All protective earths of a wall-mounted electrical panel meet on this part. Its datum is midway between two M5 studs on the panel's bare galvanised back, 27 mm apart vertically. Four site earths of up to 16 mm² arrive from below with M6 ring lugs, through conduits 296, 210.5 and 85.5 mm to the left of the datum and one directly under it. Two 10 mm² leads with M5 ring lugs, 11 mm wide, come from the right. Each wire needs its own clamping point, and all nuts are worked from the front. Terminal blocks begin 27 above the datum, a flange ends 42 below it, and an M8 wall bolt sits 57 to the right and 25.5 below. It is used indoors, and the joints must stay sound for years without attention. The yearly need is 500.

Six wires with a clamping point each suggest a flat bar with studs. I make it of 2 mm copper, 127 x 52, punched, tumbled and tin-plated so that the contact faces don't tarnish. At its weakest, across the two 5.5 fixing holes, the section is (52 - 11) × 2 = 82 mm², five times the largest wire.

A tapped M6 hole in 2 mm would have only two turns of thread, so clinch studs are pressed in from the back, where they end flush.

The four M6 studs stand in a line to the left of the fixings, 20 apart, so that the lugs can hang side by side toward the conduits. The two M5 studs are 27 to the right and 18 apart vertically, which leaves 7 between the 11 mm lugs; their leads pass above the wall bolt. The bar ends 37 right of the datum, 20 short of the bolt's centre.

The model, in OpenSCAD:

```openscad
// Earth bar.

$fn = 96;

BACK_STUD = 5;
EARTH_STUD = 6;
EARTH_X = 148;
EARTH_H = 70;
EARTH_STUD_PITCH = 27;
EARTH_HOLE = 5.5;
EARTH_STUDS = [for (s = [-1, 1]) [EARTH_X, EARTH_H + s * EARTH_STUD_PITCH / 2]];
WIRE_STUD_PITCH = 20;
BAR_BOND_X = 175;
BAR_BOND_PITCH = 18;
WIRE_STUDS = [for (i = [1:4]) [EARTH_X - i * WIRE_STUD_PITCH, EARTH_H]];  // the field earths' lugs point down to their conduits
BAR_BONDS = [for (i = [0:1]) [BAR_BOND_X, EARTH_H + i * BAR_BOND_PITCH]];  // the end panels' leads leave to the right, clear of the wall bolt
COPPER_T = 2;
EARTH_W = 52;
EARTH_EDGE = 10;
EARTH_R = 4;
// its ends, from the fixing holes
EARTH_LEFT = WIRE_STUDS[len(WIRE_STUDS) - 1][0] - EARTH_EDGE - EARTH_X;
EARTH_RIGHT = BAR_BOND_X + EARTH_EDGE - EARTH_X;
EARTH_BAR_HOLES = [[EARTH_STUDS, EARTH_HOLE], [WIRE_STUDS, EARTH_STUD], [BAR_BONDS, BACK_STUD]];

module bar() {
    linear_extrude(COPPER_T)
        difference() {
            translate([(EARTH_LEFT + EARTH_RIGHT) / 2, 0])
                offset(r = EARTH_R)
                    offset(delta = -EARTH_R)
                        square([EARTH_RIGHT - EARTH_LEFT, EARTH_W], center = true);
            translate([-EARTH_X, -EARTH_H])
                for (holes = EARTH_BAR_HOLES, place = holes[0])
                    translate(place)
                        circle(d = holes[1]);
        }
}

bar();
```
